Pilots change the battery of this small quadcopter between races, by hand and often with cold fingers. The part wanted here holds the battery under the frame's lower plate.

- Datum: middle of the plate's top face, z up, y along the craft. The plate is 2 mm thick.
- The plate has a window at the datum, 12.8 mm along x and 5.2 mm along y, with a round bulge in each long side on a 6.2 mm circle.
- Above the plate, the space is free up to z 1.6, where the circuit board's supports end.
- Screw heads hang down to z -3.65 at (±10.25, ±27), and the battery must not touch them.
- The battery is 63 x 21 x 16 mm, lies along y, and has its top at z -5.
- It pulls with 15 N downward or rearward in a crash.
- The holder itself comes off without tools.
- 400 a year.

A closed band has no buckle to work and no loose end. It is TPU, 13 mm long with 1.1 mm walls, and measures 23.4 x 13.4 mm inside. A 16 mm battery stretches it by 2.6 mm. I estimate 45 N of squeeze, which at a friction of 0.6 holds 27 N at the roof and 27 N at the band below, together 54 N against the 15 N pull. The pilot has to overcome the same 54 N to slide the battery out by hand; both are to be tested. The 3 mm roof sets the battery's top at z -5, below the screw heads, and ramps at both ends lead it in.

The band hangs on a T-head of 12.5 x 4.9 mm. It enters the window crosswise, then turns a quarter on a 6.2 mm neck that fits the bulges. The neck is 0.3 mm shorter than the plate is thick, so the ears clamp. A 0.5 mm saddle with 35 degree flanks clicks into the window. The head is drawn up to z 1.2. Once clamped, its 1.5 mm thick ears lie on the plate and end at z 1.5, still 0.1 mm below the top of the board's supports.

The part is moulded between two plain halves that meet in the middle of the band, so the tool needs no slides.

The part in build123d (millimetres):

```python
"""Battery loop. Its T-head goes crosswise through the lower plate's window. A quarter turn draws it up on its ramps
until the saddle clicks into the window, and the short neck keeps the roof pressed against the plate."""

from math import radians, tan
from build123d import *

plate_t = 2
window_l = 12.8
window_w = 5.2
window_r = 1
window_d = 6.2
core_draft = 0.5
loop_w, loop_h, loop_l, loop_wall, loop_r = 25.6, 17.5, 13, 1.1, 1.5
loop_roof, ramp_l, ramp_h = 3, 3, 1.9  # the roof keeps the pack off the screw heads, and its ramps lead the pack in
key_play, key_t = 0.15, 1.5  # a side, in the window; the T-head stays lower than the nuts that carry the board
key_squeeze = 0.3  # the neck is so much shorter than the plate is thick: the ears clamp with about 16 N
saddle_h, ramp_angle = 0.5, 35  # the saddle clicks into the window; its flanks and the T-head's are ramps
pack_top = -plate_t - loop_roof
belly_z = -plate_t
loop_z = -plate_t - loop_h

key_l, key_w = window_l - 2 * key_play, window_w - 2 * key_play
climb = key_squeeze + saddle_h
run = climb / tan(radians(ramp_angle))
with BuildPart() as loop:
    with BuildSketch(Plane.XZ):
        with Locations((0, loop_z + loop_h / 2)):
            RectangleRounded(loop_w, loop_h, loop_r + loop_wall)
    extrude(amount=loop_l / 2, taper=core_draft)
    for y, rise in ((0, 0), (loop_l / 2 - ramp_l, 0), (loop_l / 2, ramp_h)):
        ease = y * tan(radians(core_draft))
        bottom, top = loop_z + loop_wall - ease, pack_top + ease + rise
        with BuildSketch(Plane.XZ.offset(y)):
            with Locations((0, (bottom + top) / 2)):
                RectangleRounded(loop_w - 2 * (loop_wall - ease), top - bottom, loop_r)
    loft(ruled=True, mode=Mode.SUBTRACT)
    mirror(about=Plane.XZ)

    with BuildSketch(Plane.XY.offset(belly_z)) as seat:  # saddle
        RectangleRounded(window_l, window_w, window_r)
    extrude(amount=saddle_h, taper=90 - ramp_angle)
    extrude(seat.sketch, -saddle_h)
    with BuildSketch(Plane.XY.offset(belly_z - saddle_h)):  # neck
        Circle(window_d / 2)
    extrude(amount=saddle_h + plate_t - key_squeeze + key_t)
    with BuildPart():  # T-head
        with BuildSketch(Plane.XY.offset(-key_squeeze)):
            RectangleRounded(key_w, key_l, window_r)
        extrude(amount=key_t)
        with BuildSketch(Plane.XZ):
            with Locations((0, -key_squeeze)):
                Polygon((key_w / 2 - run, 0), (key_w / 2, climb), (key_w / 2, key_t), (-key_w / 2, key_t), (-key_w / 2, climb), (run - key_w / 2, 0), align=None)
        extrude(amount=key_l, both=True, mode=Mode.INTERSECT)

result = loop.part
```
